A removable microplate seat drops over two studs on a moving stage, and I'd like you to design the stud. Each instrument takes two, so we need 400 a year.

The stage is a 10 mm aluminium plate with a 6.00 mm bore for each stud; the two bores are 170 mm apart. The seat is 8 mm thick where it goes over the studs and has 10 mm holes. It must end up within about 0.1 mm of its place in any direction, flat on the stage.

Staff lift the seat off by hand without tools, often by one end first, and it must not jam. They also put it back without looking closely. In use the studs only hold the seat against a sprung jaw that pushes sideways with 10.6 N. Purified water drips here, and everything is wiped with 70% ethanol.

Locating and lifting off easily pull in opposite directions. A pin of 9.8 mm over the full 8 mm of the seat would locate well, but it would jam at a tilt of about 0.2 / 8 rad, or 1.4°. So only the first millimetre above the stage is 9.8 mm, with 0.1 mm all round in the 10 mm hole. Above it the stud tapers to 8.5 mm, and the seat is free once it has risen a little.

The stud stands only 6 mm high, 2 mm below the seat's top, and from 3 mm above the stage it tapers from 8.5 mm to 6 mm at the tip. The hole would find a taller stud earlier, but the seat would jam on it. The seat's end is 10 mm beyond the stud, and when the other end is lifted first, the hole's upper rim swings in against the stud. On an 8.5 mm stud 13 mm high the seat would wedge at about 5.7°, where the tilted hole's free width, 10 cos 5.7° - 8 sin 5.7°, is down to 9.15 mm, half the land plus half the upper part. A groove near the seat's top would hook the rim as well, and nothing needs one, so the stud has none. Its longest diagonal, from the land's foot to the far edge of the tip, is √(7.9² + 6²) = 9.9 mm, less than the 10 mm hole, so the seat comes off at any tilt. The 6 mm tip forgives 2 mm of misplacement.

The foot is 6.03 mm, a press fit in the 6 mm bore, and 8 mm long with a tapered start. The land's underside is the shoulder that stops it on the stage.

All of this is round, so I turn it from 303 stainless, which cuts well and stands water and ethanol once passivated.

The part in build123d (millimetres):

```python
"""Locating stud."""

from functools import cache
from build123d import *

STUD_FOOT = [(2.6, -8), (3.015, -7), (3.015, 0), (4.9, 0)]
STUD_HEAD = [(4.9, 1), (4.25, 3), (3, 6)]  # only the short land locates and the stud is low, so a tilted insert lifts off


@cache
def make_locating_stud():
    with BuildPart() as p:
        with BuildSketch(Plane.XZ):
            Polygon((0, STUD_FOOT[0][1]), *STUD_FOOT, *STUD_HEAD, (0, STUD_HEAD[-1][1]), align=None)
        revolve(axis=Axis.Z)
    return p.part


result = make_locating_stud()
```
